This propeller hangs under a motor in a ducted quadcopter, turns anticlockwise seen from above and blows down. Two of each craft's four rotors use it, so 20,000 a year.

Datum is the motor's flat seat, facing down. A 1.5 mm stud stands out of it by 4 mm, with two M2 threads 5 mm apart, one each side. The seat is 8 mm across; round it the motor's bell, 18.2 mm across, turns with the propeller and stands back from the seat, by 0.5 mm at the seat's edge and 0.9 mm near the bell's rim. The duct's bore is 66 mm, on the same axis, and ends 7 mm below the seat; above, it opens into a bell mouth. The ground is 12 mm below the seat.

It must give 3.3 N at 40,000 rpm for at most 0.025 N m. Blades will touch twigs and curtains, and should bend before they break.

Polycarbonate bends before it breaks, and moulding gives twisted blades at this number. Three blades reach a diameter of 63 mm, which leaves 1.5 mm to the bore. Under the bell their leading edges rise about 0.3 mm above the seat, which leaves about 0.5 mm to the bell.

The chord is 14.6 mm at its widest, and the blade angle falls from 27 degrees near the hub to 16 at the tip, where the blade moves faster. At mid-chord the blade is never thinner than 1.1 mm, so that the mould fills; it tapers to 0.3 mm at the trailing edge and about 0.6 mm at the leading edge. The thick middle costs some efficiency, so thrust and torque have to be measured.

At 40,000 rpm a 0.45 g blade with its centre of mass at 17.7 mm pulls with 0.00045 x 0.0177 x 4,189² = 140 N. The root thickens to about 2.3 mm as it enters the hub; about 14 mm² there carries 10 MPa.

The hub is 10 mm across and 5.8 mm high. The stud centres it in a 1.54 mm hole, and two screws through 2.2 mm holes drive it.

The part in FreeCAD (millimetres):

```python
"""Anticlockwise propeller."""

import math

import FreeCAD as App
import Part
from FreeCAD import Vector

DRAFT = 1.0
M2_CLEAR = 2.2
PROP_CIRCLE = 5.0
STUD_D = 1.5
HUB_D, HUB_H, BLADES = 10.0, 5.8, 3
BLADE_LEVEL = -2.5
BLADE = [(3.5, 2.9, -2.7, 21, 3.0), (5.4, 3.6, -3.0, 25, 2.4), (7.5, 4.4, -3.5, 27, 1.9), (12, 6.4, -5.4, 25, 1.5), (18, 6.8, -6.8, 21, 1.35),
         (23, 6.3, -6.2, 19, 1.25), (28, 5.5, -4.6, 17, 1.2), (31.5, 4.8, -3.2, 16, 1.2)]  # the root flares into the hub
AEROFOIL, BLADE_EDGE = [(0, 0), (0.04, 0.5), (0.1, 0.84), (0.2, 0.96), (0.4, 1), (0.7, 1), (0.88, 0.92), (0.96, 0.68), (1, 0.3)], 0.3
PROP_D = 63.0
PROP_HOLES = [(PROP_CIRCLE / 2, 0), (-PROP_CIRCLE / 2, 0)]


def post(diameter, start, end, draft=DRAFT):
    """A drafted round boss on the z axis, of that diameter at its start."""
    height = abs(end - start)
    end_radius = diameter / 2 - height * math.tan(math.radians(draft))
    if end > start:
        return Part.makeCone(diameter / 2, end_radius, height, Vector(0, 0, start))
    return Part.makeCone(end_radius, diameter / 2, height, Vector(0, 0, end))


def blade_line(station, share):
    """A point on a blade's cambered middle line, from the trailing edge (0) to the leading edge (1)."""
    radius, leading, trailing, angle, _ = station
    x = trailing + (leading - trailing) * share
    return Vector(x, radius, BLADE_LEVEL + x * math.tan(math.radians(angle)) + 0.14 * (leading - trailing) * share * (1 - share))


def spline(points, parameters):
    curve = Part.BSplineCurve()
    curve.interpolate(Points=points, Parameters=parameters)
    return curve.toShape()


def blade_section(station):
    shares = [float(share) for share, _ in AEROFOIL]
    halves = [(BLADE_EDGE + (station[4] - BLADE_EDGE) * swell) / 2 for _, swell in AEROFOIL]
    upper, lower = ([blade_line(station, s) + Vector(0, 0, half * side) for s, half in zip(shares, halves)] for side in (1, -1))
    nose, tail = (0.6 * half / (station[1] - station[2]) for half in (halves[-1], halves[0]))
    return Part.Wire([spline(upper, shares), Part.Arc(upper[-1], blade_line(station, 1 + nose), lower[-1]).toShape(),
                      spline(lower[::-1], shares), Part.Arc(lower[0], blade_line(station, -tail), upper[0]).toShape()])


def make_clockwise_propeller():
    """It hangs from z = 0 and turns clockwise, seen from above."""
    blade = Part.makeLoft([blade_section(station) for station in BLADE], True, False, False, 8)
    blade = blade.common(Part.makeCylinder(PROP_D / 2, 30, Vector(0, 0, -15)))
    blades = [blade.rotated(Vector(0, 0, 0), Vector(0, 0, 1), i * 360 / BLADES) for i in range(BLADES)]
    propeller = post(HUB_D, BLADE_LEVEL, 0).multiFuse([post(HUB_D, BLADE_LEVEL, -HUB_H)] + blades)
    holes = [Part.makeCylinder(M2_CLEAR / 2, HUB_H + 2, Vector(x, y, -HUB_H - 1)) for x, y in PROP_HOLES]
    holes.append(Part.makeCylinder(STUD_D / 2 + 0.02, HUB_H + 2, Vector(0, 0, -HUB_H - 1)))
    for hole in holes:
        propeller = propeller.cut(hole)
    return propeller


result = make_clockwise_propeller().mirror(Vector(0, 0, 0), Vector(1, 0, 0))
Part.show(result)
```
